A control cabinet in sand and rain needs a door over an opening 428 mm wide and 328 mm high in 1.5 mm aluminium sheet. From the opening's centre, button heads begin 278 mm to the right, and the sheet ends 215 mm above and below. The hinges' axis is 258 mm to the left and 13 mm in front of the sheet; their M5 screws are at -236 mm across and at ±125 and ±155 mm in height. A hollow foam seal, 12 mm wide and 14 mm high, should be squeezed by 25 to 40% and pushes back with up to 70 N a metre over 1.6 m. Two quarter-turn locks need 22.5 mm holes. Their cams press 29 mm from the lock's axis and, when turned away, reach 16 mm sideways. 500 a year.

The seal pushes with about 110 N in all, and a door that bows would leak between its locks. Steel is three times as stiff as aluminium, so the door is folded from 1.5 mm galvanised sheet and powder coated.

It is a pan of 500 × 400 mm with a 10 mm rim on all four sides. The rim stiffens it, and by meeting the cabinet's sheet it limits the squeeze: 10 - 1.5 leaves 8.5 mm for the seal, or 39%. The corners stay open, which saves welding and lets water out.

The locks sit 195 mm from the centre. Shut, their cams press at 224 mm, 10 mm behind the opening's edge. Turned away, they reach 211 mm and pass it by 3 mm. They stand 230 mm apart, so each pulls toward a corner. Four 6.4 mm holes take clinch nuts for the hinges.

The model, in OpenSCAD:

```openscad
// Cabinet door. A pan with its outside on Z = 0. Its rim meets the frame and so limits the gasket's squeeze; its open corners drain it

$fn = 96;

CLINCH_HOLE = 6.4;  // M5
BUTTON_HOLE = 22.5;
CABINET_T = 1.5;
DOOR_W = 500;
DOOR_H = 400;
DOOR_D = 10;
DOOR_X = -30;
HINGE_PITCH = 280;
HINGE_OUT = 8;
HINGE_SCREW_X = [-16, 22];
HINGE_SCREWS = 30;
LOCK_IN = 55;
LOCK_PITCH = 230;  // both cams pull near the frame's stiff corners, and clear the opening when turned
SIDES = [-1, 1];
eps = 0.01;

HINGE_X = DOOR_X - DOOR_W / 2 - HINGE_OUT;
HINGE_HOLES = [for (k = SIDES, s = SIDES) (k * HINGE_PITCH + s * HINGE_SCREWS) / 2];  // from the door's middle
LOCK_HOLES = [for (s = SIDES) [DOOR_W / 2 - LOCK_IN, s * LOCK_PITCH / 2]];

t = CABINET_T;

// A rectangle from bottom to top, with its upper corners rounded.
module round_top(width, bottom, top, r) {
    hull() {
        for (s = SIDES)
            translate([s * (width / 2 - r), top - r])
                circle(r);
        translate([-width / 2, bottom])
            square([width, top - r - bottom]);
    }
}

// The section of sheet t thick that is bent at an inside radius of t.
module folded(across) {
    difference() {
        round_top(across, -DOOR_D, 0, 2 * t);
        round_top(across - 2 * t, -DOOR_D - eps, -t, t);
    }
}

module door_holes() {
    for (p = LOCK_HOLES)
        translate(p)
            circle(d = BUTTON_HOLE);
    for (y = HINGE_HOLES)
        translate([HINGE_X - DOOR_X + HINGE_SCREW_X[1], y])
            circle(d = CLINCH_HOLE);
}

module door() {
    difference() {
        union() {
            rotate([90, 0, 0])
                linear_extrude(height = DOOR_H - 6 * t, center = true)
                    folded(DOOR_W);
            rotate([90, 0, 90])
                linear_extrude(height = DOOR_W - 6 * t, center = true)
                    folded(DOOR_H);
        }
        translate([0, 0, -t - eps])
            linear_extrude(height = t + 2 * eps)
                door_holes();
    }
}

door();
```
